A floor robot's flat water tank, in ABS, needs its top closed for good. From the robot's centre, the tank's rim follows a 171 mm radius at the rear, a straight front 76 mm behind the centre, and sides 119 mm out; its walls are 1.4 mm and it is 5.6 mm deep. A dust bin, resting on its rails, slides rearward 1.3 mm above the rim. On the centreline, 121 mm back, the bin has a moulding scar that may stand 0.5 mm proud. Filling is through a rubber plug at 135 back and 60 to the left: its neck needs a 10 mm hole, and its flange is 14 mm across and 1.2 thick, with a tab reaching 15 mm toward the middle. Output is 60,000 a year.

ABS welds to the ABS tank, which can seal it without a gasket. But ultrasonic welding, the usual way at 60,000 a year, needs a ridge to melt, and on a flat seat the seam may leak. So a triangular ridge 0.4 mm high and 0.5 wide runs under the plate, all round above the middle of the tank's wall; its melt has room beside the lip. Where the lane for the bin's scar crosses the seam, the welding horn needs a land 0.5 mm high, or it wouldn't press there. The plate is 1.2 mm thick and leaves 0.1 under the bin. A lip, 1 mm wide and 0.8 deep, drops inside the tank's walls with 0.15 of gap and locates the lid for welding.

The plug can't stand on top, so it lies in a recess 1.2 mm deep. The plate steps down there and keeps its thickness. The recess is 27 by 14.6 mm, which leaves nearly 5 mm beyond the tab for a fingernail.

The bin's scar would scrape, as 0.1 is less than 0.5. A lane 0.5 mm deep and 8 wide starts just ahead of the scar and runs out to the rear, the way the bin leaves. That makes 0.6 mm of room, which leaves 0.1 under a full scar; a lane of 0.4 would leave nothing. The plate is thickened by the same 0.5 underneath.

The part in CadQuery (millimetres):

```python
"""Tank lid. x forward, y left, z up; the origin is on the floor under the robot's centre, and the tank's rim is at z = 8.6."""

import cadquery as cq

BIN_GATE_X = -121
TANK_X, TANK_R, TANK_HALF, TANK_Z = -76, 171, 119, (1.8, 8.6, 9.8)
SCAR_LANE_W, SCAR_LANE_DEPTH = 8, 0.5  # with the gap of 0.1 over the lid it clears a scar of 0.5 by 0.1
FILLER = (-135, 60)


def rect(x0, x1, y0, y1, r):
    return (
        cq.Sketch()
        .push([((x0 + x1) / 2, (y0 + y1) / 2)])
        .rect(x1 - x0, y1 - y0)
        .reset()
        .vertices()
        .fillet(r)
    )


def segment(r, x, half):
    return (
        cq.Sketch()
        .circle(r)
        .push([((x - 200) / 2, 0)])
        .rect(x + 200, 2 * half, mode="i")
        .reset()
        .vertices()
        .fillet(3)
    )


def inset(d):
    return segment(TANK_R - d, TANK_X - d, TANK_HALF - d)


def up(z):
    return cq.Workplane("XY", origin=(0, 0, z))


def down(z):
    return cq.Workplane(cq.Plane((0, 0, z), (1, 0, 0), (0, 0, -1)))


_, rim_z, top = TANK_Z
lid = up(rim_z).placeSketch(inset(0.1)).extrude(top - rim_z)

# Ridge above the middle of the tank's wall, 0.5 wide at its foot, which melts when the lid is welded on
ridge = (
    down(rim_z).placeSketch(inset(0.5)).extrude(0.4, taper=30)
    .cut(up(rim_z - 0.4).placeSketch(inset(0.77)).extrude(0.4, taper=30))
)
lid = lid.union(ridge)

# Locating lip, and the plug's recess and hole
lip = (
    up(rim_z - 0.8).placeSketch(inset(1.55)).extrude(0.8)
    .cut(up(rim_z - 0.8).placeSketch(inset(2.55)).extrude(0.8))
)
recess = (FILLER[0], FILLER[1] - 6.2)
lid = (
    lid.union(lip)
    .union(up(rim_z - 1.2).center(*recess).slot2D(29.4, 17, 90).extrude(1.2))
    .cut(up(rim_z).center(*recess).slot2D(27, 14.6, 90).extrude(top - rim_z))
    .cut(up(0).center(*FILLER).circle(10 / 2).extrude(top))
)

# A lane in which the scar of the bin's gate slides out to the rear
lane_floor = rect(2 - TANK_R, BIN_GATE_X + SCAR_LANE_W / 2 + 1, -SCAR_LANE_W / 2 - 1, SCAR_LANE_W / 2 + 1, 0.6)
lane = rect(-180, BIN_GATE_X + SCAR_LANE_W / 2, -SCAR_LANE_W / 2, SCAR_LANE_W / 2, 3)
lid = (
    lid.union(up(rim_z - SCAR_LANE_DEPTH).placeSketch(lane_floor).extrude(SCAR_LANE_DEPTH))
    .cut(down(top).placeSketch(lane).extrude(SCAR_LANE_DEPTH, taper=45))
)

result = lid
```
